This part is the body of a server drive tray. Sizes in mm: x from its left side, y back from its front, z from mid-height.

- Bay: 77.6 wide; body 15.4 high.
- Drive: 70.1 wide, 15 high, M3 side holes at y 37.3 and 113.9, z −4.5; connector end open at y 127.9. Metal beside it, from the grounding spring and the shield's cheeks: 0.3 left and 0.1 right at the front screws, 0.2 left and none right at the rear ones.
- Lever: 2 mm pin at x 5.8, y 6.6; ears beyond z ±5.9; back at y 6.6 when shut; stops there and at 75°. Its hook, 7.2 high, catches from x 64.8 at y 8.55 with 55 N. Its claw, 9 high, reaches 8.5 from the pin and swings through the left side.
- Torsion spring round the pin: 4.2 diameter, 6.3 high.
- Shield behind the front: eight clips, eyes 2.6 × 1.1, at x 13.5, 29.5, 45.5, 61.5.
- Two light rods in the right side, 1.3 thick, z −0.7 to 4.8 along the rail, spreading to ±4.8 at the front; tied together at y 46 and 102, with barbs at y 121 to 124.
- Grounding spring, 0.2 thick, inside the left side: four tongues that reach out through it, rooted in pairs at y 48.4 and 103.4, z −0.7 to 4.7; a barbed foot, 3 wide, at y 24, z −4.5; a catch at y 107.5 to 111.5 above z 4.7, with a 1.5 toe to the rear.
- Four M3 × 4.5 drive screws with undercut countersunk heads, 5 across.
- Glued on: a glide strip on each side, 34.8 × 4.4 × 0.5, and a film over the rods' front ends, 4.2 × 13.6 × 0.25.
- Cooling air passes the front.
- V-0, 60 °C; 300,000 yearly.

The drive fills the height, so the body is a U without floor or lid. It is injection-moulded in PC-ABS V0, drafted 0.5° from half height.

Width sets the rails: 76.5 overall leaves 2.6 mm on the left and 3.4 mm on the right, where a 1.3 mm channel takes the light rods. A 0.2 mm pad at the right rear keeps the seat at 70.1 mm. Screw heads sink into cones with flat floors, which take a share of the load, so that the heads wedge the plastic less.

The front block has three air passages, 16.5 × 9.8 mm, and a plenum behind them. Eight lugs hold the shield's clips.

The knuckle carries the pin above and below a cradle for the spring, and its flank stops the open lever. The hook's ledge hangs on a 1.5 mm wall: 55 × 1.85 / 3.68 + 4 = 32 MPa. PC-ABS yields near 55 MPa at room temperature but near 45 MPa at 60 °C, so a 1.1 mm wall, at 55 × 1.65 / 1.98 + 5 = 51 MPa, would be overloaded there by about 13%. The right air passage therefore ends at x 62.95. The ledge slants, so a hook that has not caught is pushed out.

The part in CadQuery (millimetres):

```python
"""Frame."""

from math import cos, radians, sin, tan
import cadquery as cq

WIDTH, LENGTH, HEIGHT = 76.5, 130, 15.4
TOP = HEIGHT / 2
LEFT_IN, RIGHT_IN = 2.6, 73.1  # SFF-8201: with spring and cheeks they leave 70.1, the most that a drive is wide
PAD_Y, PAD_T = 108, 0.2  # stands in for both cheeks at the rear screws
DRAFT, EDGE_R, CORNER_R, TAIL_R = 0.5, 0.3, 0.5, 1.2
PRESS, PLAY, PIN_PLAY = 0.02, 0.2, 0.15  # fits; a knurl gives the grip
BLOCK_X, BLOCK_Y, BLOCK_BEVEL = (10.2, 67.5), (6.75, 19.4), 2.4
RAIL_NOSE, POST_X = 12, 70.5
SEAT_Y, SEAT_Z, SEAT_BEVEL = 11, 6.9, 0.9  # sunken seat of the shield
TROUGH_Y, TROUGH_Z = 15.2, 5.9  # room for the fingers' tips to sink
SCREW_Y, SCREW_PITCH, SCREW_Z = 37.3, 76.6, -4.5  # SFF-8201: M3 side holes, 3 above the base of a 15 mm drive
SCREW_HOLES = [(SCREW_Y, SCREW_Z), (SCREW_Y + SCREW_PITCH, SCREW_Z)]
SCREW_CLEAR, SINK_D, SINK_DEPTH = 3.4, 5.2, (0.7, 1.4)  # SFF-8201: the screws enter the drive 2.15 to 2.25, of 3 at most
FORK_Y, FORK_Z = 119, (-3.2, 3.2)
WINDOW_Y, WINDOW_Z, TONGUE_PITCH = (32.4, 50), (-1, 5.4), 55
SIGHT_Y, SIGHT_Z, SIGHT_FLOOR, RIB_Y = (4.4, 21.2), (-5.6, 5.6), 74.7, 7  # window over the light pipe, and the nose of its rib
TUNNEL_X, TUNNEL_Z, TUNNEL_Y = (71.8, 75), (0.7, 5.2), 24.6  # one for each rod; rib and both bars run on into the rail
PANEL_Y, PANEL_Z, PANEL_DEPTH = (69.8, 106), (-2.8, 5.6), 0.5
VENT_X, VENT_W, VENT_H, VENT_PITCH, VENTS = 37, 16.5, 9.8, 17.7, 3  # air passages of the front block, over 40% of the face; they leave the ledge's wall 1.5 thick
PLENUM_X, PLENUM_W, PLENUM_H, PLENUM_Y = 39.6, 61.2, 11, 16.2  # spreads the air over the shield's holes
HOOK_ROOM, LEDGE_X, LEDGE_LEAD = ((64.4, 70.4), (8.2, 15)), 66.3, 0.7  # the hook catches behind this ledge
REBATES = [((72, 74.5), y) for y in ((24, 33.8), (49, 100))]  # here the light pipe's channel is open below
CORINGS, ROOF = [HOOK_ROOM, *REBATES], 5
PIVOT, EAR_R, EAR_Z = (5.8, 6.6), 3.8, 5.9
PIN_D = 2
KNUCKLE_R = 3.3
KNUCKLE_Z = EAR_Z - PIN_PLAY
OPEN, CLAW_BACK, STOP_PAD = 75, 150, (4.8, 6.4)  # the claw's back meets the knuckle's flank
CLAW_H = 9
WIRE = 0.7
COIL_R = 1.75
LEG = 4
FRAME_LEG = 0
CRADLE_Z, LEG_GROOVE = 3.5, 1.2  # seat of the coil and of its leg
PIPE_T = 1.3
RODS = [((-4.8, -1.5), (-0.7, 1.3)), ((1.5, 4.8), (2.8, 4.8))]  # each rod's edges at its nose and along the rail
TIES, TIE_L, PEG_D = (46, 102), 1, 1.2  # short, so that little light crosses; two pegs flank the first
PEG_Z, PEG_PITCH = (RODS[0][1][1] + RODS[1][1][0]) / 2, TIE_L + PEG_D + PLAY
GATE_POCKET_D, GATE_POCKET_DEPTH = 2, 0.6  # in the channel's floor, for the gate's vestige on the first tie, 0.5 proud at most
CHANNEL_X, CHANNEL_SILL, CHANNEL_TAIL = RIGHT_IN + PIPE_T, RODS[0][1][0] - PLAY, 99
CHANNEL_Y = (REBATES[0][1][1] - 1, REBATES[1][1][0] + 0.8)  # where the rail is whole round its front screw
FIN_Y = (121, 124)
FIN_H = 0.9
FIN_BACK = 0.5
GROUND_T = 0.2
GROUND_Z = (-7.4, 4.7)
FOOT_W = 3
FOOT_BARB = 0.5
FOOT_SLOT, FOOT_STEP = (23.8, 24.8), 1.5  # the grounding spring's foot snaps behind the step of this slot in the rail
CATCH_Y = (107.5, 111.5)
TOE_L = 1.5
CATCH_SLOT_H = 1.5
SHIELD_T = 0.1
CHEEK_BEND = 0.9
SHIELD_X = (LEFT_IN + GROUND_T + RIGHT_IN) / 2
SHIELD_W = RIGHT_IN - LEFT_IN - GROUND_T - 2 * (CHEEK_BEND + SHIELD_T)
FINGER_X = (2.9, SHIELD_X + SHIELD_W / 2)
NOTCH_PITCH = 16
NOTCHES = 4
NOTCH_X = [sum(FINGER_X) / 2 + (i - (NOTCHES - 1) / 2) * NOTCH_PITCH for i in range(NOTCHES)]
LUG_W, LUG_Y, LUG_H = 2.2, (17.4, 18.1), 0.45
FILM, FILM_X = (4.2, 13.6, 0.25), 73.5
GLIDE, GLIDE_RIGHT_Y, GLIDE_Z, GLIDE_SUNK = (34.8, 4.4, 0.5), 40.4, 2.6, 0.2
GLIDE_LEFT_Y, GLIDE_RAMP = 68.7, 1.5  # moulded ramps lead the bay's edge over the strips' ends
FILM_R, FILM_GAP = 0.5, 0.3
SCREW_HEAD = 5
SCREW_CONE = 0.6


def polar(centre, r, angle):
    return centre[0] + r * cos(radians(angle)), centre[1] + r * sin(radians(angle))


def level(z):
    """The workplane at height z."""
    return cq.Workplane("XY", origin=(0, 0, z))


def across(y):
    """The workplane at y, with x and z as its axes; it looks to the front."""
    return cq.Workplane("XZ", origin=(0, y, 0))


def beside(x):
    """The workplane at x, with y and z as its axes; it looks to the right."""
    return cq.Workplane("YZ", origin=(x, 0, 0))


def rounded(width, height, r):
    """A sketch of a rectangle with round corners."""
    return cq.Sketch().rect(width, height).vertices().fillet(r)


def patch(plane, u, v, r=0):
    """Draws a rectangle between two pairs of limits."""
    sketch = cq.Sketch().push([(sum(u) / 2, sum(v) / 2)]).rect(u[1] - u[0], v[1] - v[0]).reset()
    if r:
        sketch = sketch.vertices().fillet(r).reset()
    return plane.placeSketch(sketch)


def flared(plane, u, v, depth, r=0):
    """A prism on a rectangle between two pairs of limits, which widens with the draft over its depth."""
    grow = abs(depth) * tan(radians(DRAFT))
    far_end = patch(plane.workplane(offset=depth), (u[0] - grow, u[1] + grow), (v[0] - grow, v[1] + grow), r and r + grow)
    return far_end.extrude(-depth, taper=DRAFT)


def recess(film):
    """A sketch of the recess round a film."""
    return rounded(film[0] + FILM_GAP, film[1] + FILM_GAP, FILM_R)


def leg_tip(heading, side):
    """Where a leg of the torsion spring ends, seen from above."""
    return polar(polar(PIVOT, COIL_R, heading + side), LEG, heading)


def plan(inset):
    """The outline of rails, front block and post, with its walls drawn in by an inset."""
    points = [cq.Vector(x, y, 0) for x, y in (
        (0, RAIL_NOSE), (BLOCK_X[0] - BLOCK_BEVEL, RAIL_NOSE), (BLOCK_X[0], RAIL_NOSE - BLOCK_BEVEL), (BLOCK_X[0], BLOCK_Y[0]),
        (BLOCK_X[1], BLOCK_Y[0]), (POST_X, 0), (WIDTH, 0), (WIDTH, LENGTH), (RIGHT_IN - PAD_T, LENGTH),
        (RIGHT_IN - PAD_T, PAD_Y), (RIGHT_IN, PAD_Y - 1), (RIGHT_IN, BLOCK_Y[1]), (LEFT_IN, BLOCK_Y[1]), (LEFT_IN, LENGTH), (0, LENGTH))]
    up, corners = cq.Vector(0, 0, 1), []
    for before, here, after in zip(points[-1:] + points[:-1], points, points[1:] + points[:1]):
        a, b = up.cross((here - before).normalized()), up.cross((after - here).normalized())
        corners.append(here + (a + b) * (inset / (1 + a.dot(b))))
    face = cq.Face.makeFromWires(cq.Wire.makePolygon(corners, close=True))
    # The outer corners of the noses, then the inner corners behind the block
    for r, picks in ((CORNER_R - inset, (0, 6)), (CHEEK_BEND + inset, (11, 12))):
        face = face.fillet2D(r, [v for v in face.Vertices() if min((v.Center() - corners[i]).Length for i in picks) < 0.001])
    return face.outerWire()


def frame_body():
    """Rails, front block and post, with draft from half height."""
    rim = plan(TOP * tan(radians(DRAFT))).moved(cq.Location((0, 0, TOP)))
    return (
        cq.Workplane(obj=cq.Solid.makeLoft([plan(0), rim], True))
        .faces(">Z").edges(">Y").fillet(TAIL_R)
        .faces(">Z").edges("<X or >X").fillet(EDGE_R)
        .mirror("XY", union=True)
    )


def coring(x, y):
    """A pocket in the underside of the frame."""
    return patch(level(-TOP), x, y, CORNER_R).extrude(TOP + ROOF, taper=DRAFT)


def coil_gap():
    """The cradle in the knuckle that holds the torsion spring on the pin's axis, with a groove for its leg."""
    leg_x, leg_y = leg_tip(FRAME_LEG, 90)
    return (
        cq.Workplane(origin=(*PIVOT, 0)).circle(COIL_R + WIRE / 2 + PIN_PLAY).extrude(TOP, both=True)
        .union(patch(level(0), (PIVOT[0] - EAR_R, PIVOT[0] + EAR_R), (0, BLOCK_Y[0])).extrude(TOP, both=True))
        .union(patch(level(LEG_GROOVE - CRADLE_Z), (PIVOT[0], leg_x + PLAY), (0, leg_y + WIRE / 2)).extrude(-TOP))
        .intersect(flared(across(RAIL_NOSE), (0, 2 * BLOCK_X[0]), (-CRADLE_Z, CRADLE_Z), RAIL_NOSE + 1))
    )


def tunnels():
    """The ways of the two rods through post and root; the wall between them is the window's rib."""
    return patch(across(0), TUNNEL_X, TUNNEL_Z, CORNER_R).extrude(-TUNNEL_Y, taper=DRAFT).mirror("XY", union=True)


def sight_window():
    """The opening over the light pipes, and the notch before its rib."""
    notch = patch(beside(SIGHT_FLOOR), (SIGHT_Y[0] + 0.1, RIB_Y), (-2 * TUNNEL_Z[0], 2 * TUNNEL_Z[0]))
    return (
        patch(beside(WIDTH), SIGHT_Y, SIGHT_Z, CORNER_R).extrude(SIGHT_FLOOR - WIDTH, taper=DRAFT)
        .union(notch.extrude(RIGHT_IN - SIGHT_FLOOR, taper=10))
    )


def screw_seat():
    """Fits the undercut head with a cone and a flat floor, which share the load; z points into the rail."""
    rim, hole, floor = SINK_D / 2, SCREW_CLEAR / 2, SCREW_HEAD / 2 - SCREW_CONE
    return (
        cq.Workplane("XZ")
        .polyline([(0, -2), (rim, -2), (rim, 0), (floor, rim - floor), (hole, rim - floor), (hole, 3), (0, 3)]).close()
        .revolve(360, (0, 0, 0), (0, 1, 0))
    )


frame = frame_body()

# Seats of the shield, with the lugs that hold its clips
seat = (
    patch(level(SEAT_Z), (LEFT_IN, RIGHT_IN), (SEAT_Y, BLOCK_Y[1] + 1), CORNER_R).extrude(1)
    .union(patch(level(TROUGH_Z), (LEFT_IN, RIGHT_IN), (SEAT_Y, TROUGH_Y), CORNER_R).extrude(1))
    .union(
        beside(LEFT_IN)
        .polyline([(BLOCK_Y[1] - SEAT_BEVEL, SEAT_Z), (BLOCK_Y[1], SEAT_Z - SEAT_BEVEL), (BLOCK_Y[1], SEAT_Z)]).close()
        .extrude(RIGHT_IN - LEFT_IN)
    )
)
for x in NOTCH_X:
    seat = seat.cut(
        beside(x)
        .polyline([(LUG_Y[0], SEAT_Z), (LUG_Y[1], SEAT_Z), (LUG_Y[0] + 0.2, SEAT_Z + LUG_H), (LUG_Y[0], SEAT_Z + LUG_H)]).close()
        .extrude(LUG_W / 2, both=True)
    )
frame = frame.cut(seat.mirror("XY", union=True))

# The claw's pocket, and the knuckle, whose flank stops the open lever
flank = polar(PIVOT, STOP_PAD[1] + 0.6, CLAW_BACK - OPEN)
claw_pocket = flared(
    beside(flank[0]), (RAIL_NOSE - 1, BLOCK_Y[1] - LEFT_IN), (-CLAW_H / 2 - PLAY, CLAW_H / 2 + PLAY), -flank[0], CORNER_R
)
knuckle = (
    cq.Workplane(origin=(*PIVOT, 0)).circle(KNUCKLE_R).extrude(KNUCKLE_Z, taper=DRAFT)
    .union(
        cq.Workplane()
        .polyline([PIVOT, (BLOCK_X[0] + 0.5, BLOCK_Y[0] + 0.2), (BLOCK_X[0] + 0.5, flank[1] + 1), polar(flank, 1, CLAW_BACK - OPEN)]).close()
        .extrude(KNUCKLE_Z, taper=DRAFT)
    )
    .mirror("XY", union=True)
)
pin_hole = cq.Workplane(origin=(*PIVOT, -TOP)).circle((PIN_D - PRESS) / 2).extrude(HEIGHT)
frame = frame.cut(claw_pocket).union(knuckle).cut(pin_hole).cut(coil_gap())

# Air passages, corings, and the hook's window; the ledge slants, so that a hook which has not caught is pushed out
for i in range(VENTS):
    x = VENT_X + (i - (VENTS - 1) / 2) * VENT_PITCH
    frame = frame.cut(
        cq.Workplane("XZ", origin=(x, BLOCK_Y[0], 0))
        .placeSketch(rounded(VENT_W, VENT_H, CORNER_R))
        .extrude(BLOCK_Y[0] - BLOCK_Y[1], taper=DRAFT)
    )
frame = frame.cut(
    cq.Workplane("XZ", origin=(PLENUM_X, BLOCK_Y[1], 0))
    .placeSketch(rounded(PLENUM_W, PLENUM_H, CORNER_R))
    .extrude(BLOCK_Y[1] - PLENUM_Y, taper=DRAFT)
)
for c in CORINGS:
    frame = frame.cut(coring(*c))
frame = frame.cut(
    patch(across(0), (LEDGE_X, HOOK_ROOM[0][1]), (-ROOF, ROOF)).extrude(-HOOK_ROOM[1][0] - 0.5, taper=DRAFT)
).cut(
    cq.Workplane()
    .polyline([(LEDGE_X - LEDGE_LEAD, BLOCK_Y[0]), (LEDGE_X + 0.1, BLOCK_Y[0]), (LEDGE_X + 0.1, HOOK_ROOM[1][0])]).close()
    .extrude(ROOF - 0.05, both=True)
)

# Both rails: ramps and recess of the glide strip, and sunk screw holes
for x, way, glide_y, sunk in zip((0, WIDTH), (1, -1), (GLIDE_LEFT_Y, GLIDE_RIGHT_Y), SINK_DEPTH):
    floor, end, high = x + way * GLIDE_SUNK, (GLIDE[0] + FILM_GAP) / 2, GLIDE[2]
    ramps = (
        cq.Workplane(origin=(floor, glide_y, GLIDE_Z))
        .polyline([(0, -end - GLIDE_RAMP), (high, -end), (high, end), (0, end + GLIDE_RAMP), (-high, end), (-high, -end)]).close()
        .extrude(GLIDE[1] / 2 - FILM_R, both=True)
    )
    strip = cq.Workplane("YZ", origin=(floor, glide_y, GLIDE_Z)).placeSketch(recess(GLIDE)).extrude(-way)
    frame = frame.union(ramps).cut(strip)
    for y, z in SCREW_HOLES:
        place = cq.Location(cq.Plane(origin=(x + way * sunk, y, z), xDir=(0, 1, 0), normal=(way, 0, 0)))
        frame = frame.cut(cq.Workplane(obj=screw_seat().val().moved(place)))

# Post: recess of the film, and the tunnels behind it
frame = frame.cut(cq.Workplane("XZ", origin=(FILM_X, FILM[2], 0)).placeSketch(recess(FILM)).extrude(1))
frame = frame.cut(tunnels())

# Right rail: window, channel of the light pipe with its pegs, gate pocket and grooves, sunken panel
frame = frame.cut(sight_window())
pegs = (
    beside(RIGHT_IN)
    .pushPoints([(TIES[0] - PEG_PITCH / 2, PEG_Z), (TIES[0] + PEG_PITCH / 2, PEG_Z)])
    .circle(PEG_D / 2)
    .extrude(PIPE_T + GATE_POCKET_DEPTH)
)
channel = (
    patch(beside(CHANNEL_X), CHANNEL_Y, (CHANNEL_SILL, ROOF)).extrude(RIGHT_IN - CHANNEL_X)
    .union(cq.Workplane("YZ", origin=(CHANNEL_X, TIES[0], PEG_Z)).circle(GATE_POCKET_D / 2).extrude(GATE_POCKET_DEPTH))
    .cut(pegs)
)
frame = (
    frame.cut(channel)
    .cut(flared(across(CHANNEL_TAIL), (RIGHT_IN - 1, CHANNEL_X), (CHANNEL_SILL, ROOF), CHANNEL_TAIL - LENGTH))
    .cut(flared(across(FIN_Y[0] - 1), (RIGHT_IN + FIN_BACK - 0.1, CHANNEL_X), (CHANNEL_SILL - FIN_H, ROOF + FIN_H), FIN_Y[0] - 1 - LENGTH))
    .cut(patch(beside(WIDTH), PANEL_Y, PANEL_Z).extrude(-PANEL_DEPTH))
)

# Left rail: windows of the tongues, the fork, and the stepped slots of the grounding spring's foot and catch
for shift in (0, TONGUE_PITCH):
    frame = frame.cut(patch(beside(0), (WINDOW_Y[0] + shift, WINDOW_Y[1] + shift), WINDOW_Z).extrude(LEFT_IN))
frame = frame.cut(patch(beside(0), (FORK_Y, LENGTH), FORK_Z).extrude(LEFT_IN))
for depth, barb, toe in ((LEFT_IN, PLAY / 2, 0), (FOOT_STEP, FOOT_BARB + PLAY, TOE_L)):
    foot = patch(beside(0), FOOT_SLOT, (SCREW_Z - FOOT_W / 2 - barb, SCREW_Z + FOOT_W / 2 + barb))
    catch = patch(beside(0), (CATCH_Y[0] - TOE_L, CATCH_Y[1] + toe + PLAY), (GROUND_Z[1], GROUND_Z[1] + CATCH_SLOT_H))
    frame = frame.cut(foot.extrude(depth)).cut(catch.extrude(depth))

result = frame
```
